To empty a grill's pellet hopper, the owner opens an outlet in its flat rear wall, and this piece keeps that outlet shut the rest of the time. The outlet is 46 mm wide and 64 high, centred 50 mm below an M4 thread in the wall; a knurled thumb screw with an 8 mm collar goes there and stays in place while the piece moves aside. Pellets as thin as 6 mm press on it with at most 5 N, it hangs outdoors, and 20,000 are needed a year.

A flap that hangs from the thumb screw needs no hinge: the owner slackens the screw and swings the flap aside. Its own weight brings it back over the outlet, and tightening the screw holds it.

It is 1.5 mm DC01 steel, 62 mm wide, and reaches 94 mm below the screw. That overlaps the outlet by 8 mm at each side and 12 at the bottom, so no pellet slips past. Above the screw it runs on for 10 mm. This heel bears on the wall when pellets push the flap outward, and the screw then holds about 5 N × 60 / 10 = 30 N, easy for finger tightening.

The lower edge is folded out by 14 mm, as a finger tab that also stiffens the flap. The hole is 4.3 mm. The piece is pierced, blanked, folded once, tumbled to take off sharp edges, and powder coated.

The model, in FreeCAD:

```python
"""Stopper. It hangs on its thumb screw and swings off the hopper's outlet.

Drawn lying on its back: the screw's axis is at the origin, y runs down the wall, and z points out from the wall's face at z = 0.
"""

import math

import FreeCAD as App
import Part
from FreeCAD import Vector

STOUT = 1.5
CHUTE_W = 50  # outside width of the square duct that leads to the outlet inside the hopper

r = STOUT  # inside radius of the bend

half_w = CHUTE_W / 2 + 6
bend = Vector(-half_w, 94 - STOUT - r, STOUT + r)  # centre of the bend
diagonal = Vector(0, math.sqrt(0.5), -math.sqrt(0.5))

p1 = Vector(-half_w, -10, 0)
p2 = bend + Vector(0, 0, -(r + STOUT))
p3 = bend + Vector(0, r + STOUT, 0)
p4 = Vector(-half_w, 94, 14)
p5 = Vector(-half_w, 94 - STOUT, 14)
p6 = bend + Vector(0, r, 0)
p7 = bend + Vector(0, 0, -r)
p8 = Vector(-half_w, -10, STOUT)

profile = Part.Wire([
    Part.LineSegment(p1, p2).toShape(),
    Part.Arc(p2, bend + diagonal * (r + STOUT), p3).toShape(),
    Part.LineSegment(p3, p4).toShape(),
    Part.LineSegment(p4, p5).toShape(),
    Part.LineSegment(p5, p6).toShape(),
    Part.Arc(p6, bend + diagonal * r, p7).toShape(),
    Part.LineSegment(p7, p8).toShape(),
    Part.LineSegment(p8, p1).toShape(),
])
stopper = Part.Face(profile).extrude(Vector(2 * half_w, 0, 0))
stopper = stopper.cut(Part.makeCylinder(4.3 / 2, STOUT + 2, Vector(0, 0, -1)))

result = stopper
Part.show(result)
```
